The trip unit of a 4000 A circuit breaker has no outside supply. It lives on a coil round a 56 mm copper stud in each of the three phases. Design the core of that coil.

- The winding has 4000 turns, with 25 Ω cold and 35 Ω at its working temperature of 120 °C.
- With 300 A at 50 Hz in one stud, that coil alone should give about 0.3 W.
- At 4000 A the trip unit short-circuits the winding, which may then lose no more than about 5 W.
- The core lies in a ring-shaped plastic trough round the stud, 74 to 86 mm in diameter at its mouth and 5.5 mm deep. The walls close in by 0.1 mm toward the floor, whose corners have a radius of 0.8 mm.
- The winding passes over the open mouth and must not touch the core, which is glued to the trough's floor before winding.
- 12,000 a year.

The core has to work at 300 A and yet hold the power back at 4000 A, so it is made thin enough to saturate. Four turns of 0.3 mm strip, 3.2 mm wide, give 3.84 mm² of iron. At 2 T that yields 2 × 2 T × 3.84 mm² × 4000 turns × 100 half waves a second = 6.1 V on average.

A core that did not saturate would drive 4000 A / 4000 = 1 A through the shorted winding, and 1² × 35 Ω is 35 W. With 6.1 V the loss is an estimated 5 W. This and the 0.3 W are still to be tested.

The ring is closed, of grain-oriented steel wound along its grain and spot welded. An air gap of only 0.1 mm would use up 2 T / µ0 × 0.1 mm = 159 A of the stud's current.

The 76 mm bore clears the rounded corner of the trough, and the core ends 2.3 mm below the mouth, clear of the wire.

The part in CadQuery (millimetres):

```python
"""Supply core. A thin closed ring in a former's trough. It saturates just after each zero of the main current, so a half wave drives only a short pulse through the winding"""

import cadquery as cq

CORE_BORE = 76
CORE_BUILD = 1.2
CORE_W = 3.2

bore = CORE_BORE
outside = CORE_BORE + 2 * CORE_BUILD
length = CORE_W

result = cq.Workplane("XY").circle(outside / 2).circle(bore / 2).extrude(length)
```
